Sixteen points on each furnace need a G3/4 connection for cooling water, and one design should serve them all.

Twelve sit in 40 mm holes in water jackets, whose walls are 2.5, 4 or 6 mm thick. There the foot may reach only 1 mm past the jacket's inner face, because the tightest water space is a few millimetres deep. The other four stand flat on a plate, over a 13 mm water hole.

The fittings that screw in are hose tails, swivel elbows and plugs with 12 mm of thread. Each circuit carries up to 23 l/min, at 5 bar when the safety valve opens. The connection must stay tight for years while hoses are taken off and put back after each campaign. The jackets are stainless steel. At 300 furnaces we use 4,800 a year.

With 4,800 a year and a round shape, this is a bar lathe's job: face, turn, drill, tap and part off in one chucking. Turned to 40 mm, the 304L part fills the jackets' holes and welds to their stainless walls. The part is passivated after welding.

Its length of 36 mm keeps thread and weld apart. The G3/4 thread runs 18 mm deep from the outer end, more than the fittings' 12. That leaves 18 mm below it. In the thickest jacket the outer face lies 7 mm above the foot, so the thread begins 11 mm beyond the weld and keeps its shape.

Round the thread 6.8 mm of wall remain, to take the spanner when fittings are changed.

Below the thread the bore is 20 mm. The water passes at 23 l/min / 314 mm² = 1.2 m/s. The foot is flat, so it also stands on a plate.

The model, in CadQuery:

```python
"""Water socket."""

import cadquery as cq

G34 = (26.44, 1.814)
SOCKET_D, SOCKET_L = 40, 36


def tap(piece, size, depth, pitch):
    """Blind threads, drilled three pitches deeper."""
    return (
        piece.faces(">Z").workplane(origin=(0, 0, 0))
        .hole(size, depth)
        .faces(">Z").workplane(origin=(0, 0, 0))
        .hole(round(size - pitch, 1), depth + 3 * pitch)
    )


def make_water_socket():
    piece = cq.Workplane("XY").circle(SOCKET_D / 2).circle(20 / 2).extrude(SOCKET_L)
    return tap(piece, G34[0], 18, G34[1])  # G3/4


result = make_water_socket()
```
